- Centres a tool holder in a lathe turret and carries its input shaft's bearings. Datum: turret face; plus is into the turret.
- Turret bore 45, to +40; at most 35 diameter to +58. Coolant must stay out of this bore.
- Housing bores: 49 from -34 to -18, 50 from -16.5 to -5, then a 53.5 recess with a 1.5 mm fitting washer on its floor. Nothing but the housing may touch the turret face.
- Housing groove from -27 to -23 holds coolant at 20 bar; 1.5 mm O-ring cord seals both sides.
- Roller bearing cup 40 x 11, back at -19.25, entering from below. Ball bearing 30 x 7 from +32, shaft seal 30 x 7 ending at +58, and a 28 mm nut between them.
- Three 90-degree cone screws: two M6 at -12, 10 mm either side of centre; one M5 at -15, a quarter turn away, 7 mm off centre.
- Thrust 1,000 N toward the turret.
- 1,000 yearly.

Pilots, shank and bearing seats must share one axis, so this is a turned part with all of them ground. The bearing seats open at opposite ends, with only a 25 bore between, so they take two holdings, the second clocked true to the first seat. Pilots and shank are then ground in one holding, between centred plugs in both seats. 42CrMo4 lets the shank be induction hardened against wear from tool changes while the rest stays tough.

- The flange is 3 mm thick and ends 0.5 below the turret face, so only the housing makes contact.
- Two grooves of 46.7 root diameter squeeze the 1.5 mm cord to 1.15 and leave 3.35 mm of wall over the lower bearing.
- A third groove, 41.6 at the root, squeezes a 2 mm ring by 15% in the turret bore.
- The conical dimples lie 0.5 mm nearer the turret than the screws. The points bear on their lower flanks and draw the flange down, against the 1,000 N.
- Between the bearings the bore narrows to 25, which forms the upper bearing's shoulder. The top step keeps 2.5 mm of wall round the seal.

The part in CadQuery (millimetres):

```python
"""Shank sleeve. The turret face lies at z = 60 (FACE); +z runs into the turret."""

import cadquery as cq

PUSH = 0.01
FACE = 60
B30203 = (17, 40, 13.25, 12, 11)
B7903 = (17, 30, 7)
ABUTMENT = 35
LEAD_IN = 0.5
INPUT_SHOULDER = 27.5
UPPER_SHOULDER = 92
LOWER_SHOULDER = INPUT_SHOULDER + B30203[2]
SLEEVE_HOLE = 25
SHANK_D, SHANK_TOP, STEP_D, STEP_TOP = 45, FACE + 40, 35, FACE + 58
SHANK_GROOVE, DIRT_GROOVE = (41.6, FACE + 24.5, FACE + 27.5), (44.4, FACE + 32, FACE + 33)  # grooves are (root diameter, from, to)
FLANGE_D = 53
FLANGE = FACE - 3.5
FLANGE_TOP = FACE - 0.5
LOWER_PILOT = 49
UPPER_PILOT = 50
PILOT_STEP = 43.5
GALLERY_GROOVES = [(46.7, 29, 31), (46.7, 39, 41)]
COOLANT_Z = FACE - 15
LOCK_X, LOCK_Z, FRONT_LOCK_Y = 10, FACE - 12, -7
SIDE_DIMPLE = 19.5
FRONT_DIMPLE = 21.5
DIMPLE_D = 12
DIMPLE_PILOT = 2.5
DRAW = 0.5  # the dimples lie this much above the screws, whose points draw the flange down
SLEEVE_OUT = [(LOWER_PILOT - PUSH, INPUT_SHOULDER), (LOWER_PILOT - PUSH, PILOT_STEP), (UPPER_PILOT - PUSH, PILOT_STEP + 1),
              (UPPER_PILOT - PUSH, FLANGE), (FLANGE_D, FLANGE), (FLANGE_D, FLANGE_TOP), (SHANK_D, FLANGE_TOP), (SHANK_D, SHANK_TOP),
              (STEP_D, SHANK_TOP), (STEP_D, STEP_TOP)]
SLEEVE_IN = [(B30203[1], INPUT_SHOULDER), (B30203[1], LOWER_SHOULDER), (ABUTMENT, LOWER_SHOULDER), (ABUTMENT, LOWER_SHOULDER + 2.5),
             (SLEEVE_HOLE, LOWER_SHOULDER + 2.5), (SLEEVE_HOLE, UPPER_SHOULDER), (B7903[1], UPPER_SHOULDER),
             (B7903[1], STEP_TOP - 1), (B7903[1] + 0.6, STEP_TOP)]
SIDE_LOCKS = [(x, -SIDE_DIMPLE, LOCK_Z) for x in (-LOCK_X, LOCK_X)]
FRONT_LOCK = (FRONT_DIMPLE, FRONT_LOCK_Y, COOLANT_Z)


def turned(contour):
    """A solid round body from its contour of (diameter, z) points."""
    points = [(d / 2, z) for d, z in contour]
    return (
        cq.Workplane("XZ")
        .polyline([(0, contour[0][1]), *points, (0, contour[-1][1])])
        .close()
        .revolve(360, (0, 0, 0), (0, 1, 0))
    )


sleeve = (
    turned(SLEEVE_OUT)
    .edges(cq.selectors.RadiusNthSelector(1)).edges(">Z").chamfer(2)  # shank
    .edges(cq.selectors.RadiusNthSelector(-1)).edges(">Z").chamfer(0.3)  # flange
    .faces("<Z").edges().chamfer(0.4)
    .faces(">Z").edges().chamfer(0.5)
    .cut(turned(SLEEVE_IN))
    .faces("<Z").edges(cq.selectors.RadiusNthSelector(0)).chamfer(LEAD_IN)
)

for root, start, end in [*GALLERY_GROOVES, SHANK_GROOVE, DIRT_GROOVE]:
    sleeve = sleeve.cut(
        cq.Workplane("XY", origin=(0, 0, start)).circle(FLANGE_D / 2).circle(root / 2).extrude(end - start)
    )

dimple = turned([(DIMPLE_PILOT, 0), (DIMPLE_PILOT, DIMPLE_PILOT / 2), (DIMPLE_D, DIMPLE_D / 2)])
side_dimple = dimple.rotate((0, 0, 0), (1, 0, 0), 90).translate((0, 0, DRAW))
front_dimple = dimple.rotate((0, 0, 0), (0, 1, 0), 90).translate((0, 0, DRAW))
for lock in SIDE_LOCKS:
    sleeve = sleeve.cut(side_dimple.translate(lock))
sleeve = sleeve.cut(front_dimple.translate(FRONT_LOCK))

result = sleeve
```
